- Carries one end of a cable drum in its bearing and turns the drum from a hand crank.
- Datum: the flange's outer face, on the drum axis.
- Flange: polyethylene, 22 mm thick, bore 28.2 mm, three M6 bolts on a 25 mm radius.
- Support: a sheet from 22 to 25 mm out, with an open slot 30 mm wide through which the hub is lowered.
- Bearing: 20 mm bore, inner ring from 25 to 47 mm.
- Crank: inner face at 60 mm, 8 mm thick, with a 14.5 mm square hole. An M8 × 16 bolt and a 2 mm washer hold it.
- Loads: 60 N of drum weight; 60 N by hand at 100 mm radius, 103 mm out from the datum.
- Splashed, outdoors.
- 12 a year.

Bearing seat, spigot and flange must run true to each other, so this is a turned part in 6061, with the square milled afterwards.

A 28 mm spigot, 10 mm long, centres it in the drum. A 66 mm flange, 5 mm thick, spreads the three bolts on the plastic. The boss stays at 28 mm to pass the 30 mm slot, and its shoulder at 25 mm meets the bearing. The journal is 19.98 mm.

The square is 14 mm, about the largest that a 20 mm journal gives with full corners. The crank's 6 N m twists it to about 11 MPa, leaving out the bolt hole.

It is 7.5 mm long for an 8 mm crank, so the bolt clamps the crank on the journal's shoulder before the washer meets the hub. The M8 thread is 17 mm deep and takes 13.5 mm of bolt.

The part in CadQuery (millimetres):

```python
"""Crank hub."""

import cadquery as cq

PITCH = {3: 0.5, 4: 0.7, 5: 0.8, 6: 1.0, 8: 1.25, 10: 1.5}  # ISO metric coarse
CLEAR = {3: 3.4, 4: 4.5, 5: 5.5, 6: 6.6, 8: 9.0}
LEAD_IN = 0.5
FRAME_U = 192
FLANGE_T = 22
DRUM_W = 290
TIE_RODS = 3
FLANGE_U = DRUM_W / 2 + FLANGE_T
REEL_HUB_D, REEL_HUB_T, REEL_HUB_SCREW_R, SPIGOT_D, SPIGOT_L = 66, 5, 25, 28, 10
JOURNAL_D = 20
CRANK_U = 227
CRANK_T = 8
SQUARE = 14


def drill_depth(d, thread):
    return thread + 3 * PITCH[d]


def tapped(body, d, thread):
    """Blind tapped hole in the middle of the top face."""
    body = body.faces(">Z").workplane().hole(d, thread)
    return body.faces(">Z").workplane().hole(d - PITCH[d], drill_depth(d, thread))


def hub_profile(end):
    """z = 0 is the face toward the drum's flange."""
    journal, shoulder = JOURNAL_D / 2 - 0.01, FRAME_U - FLANGE_U
    corner = 2
    return (
        cq.Workplane("XZ")
        .moveTo(0, -SPIGOT_L)
        .lineTo(SPIGOT_D / 2 - LEAD_IN, -SPIGOT_L)
        .lineTo(SPIGOT_D / 2, LEAD_IN - SPIGOT_L)
        .lineTo(SPIGOT_D / 2, 0)
        .lineTo(REEL_HUB_D / 2, 0)
        .lineTo(REEL_HUB_D / 2, REEL_HUB_T - LEAD_IN)
        .lineTo(REEL_HUB_D / 2 - LEAD_IN, REEL_HUB_T)
        .lineTo(SPIGOT_D / 2 + corner, REEL_HUB_T)
        .tangentArcPoint((SPIGOT_D / 2, REEL_HUB_T + corner), relative=False)
        .lineTo(SPIGOT_D / 2, shoulder)
        .lineTo(journal, shoulder)
        .lineTo(journal, end - LEAD_IN)
        .lineTo(journal - LEAD_IN, end)
        .lineTo(0, end)
        .close()
    )


SQUARE_L, CRANK_TAP = CRANK_T - 0.5, 17  # the crank is clamped on the square's shoulder
CRANK_HUB_L = CRANK_U + SQUARE_L - FLANGE_U

part = hub_profile(CRANK_HUB_L).revolve(360, (0, 0, 0), (0, 1, 0))
part = part.cut(
    cq.Workplane("XY")
    .workplane(offset=CRANK_HUB_L)
    .circle(JOURNAL_D)
    .rect(SQUARE, SQUARE)
    .extrude(-SQUARE_L)
)
part = part.cut(
    cq.Workplane("XY")
    .polarArray(REEL_HUB_SCREW_R, 0, 360, TIE_RODS)
    .circle(CLEAR[6] / 2)
    .extrude(REEL_HUB_T)
)
part = tapped(part, 8, CRANK_TAP)

result = part
```
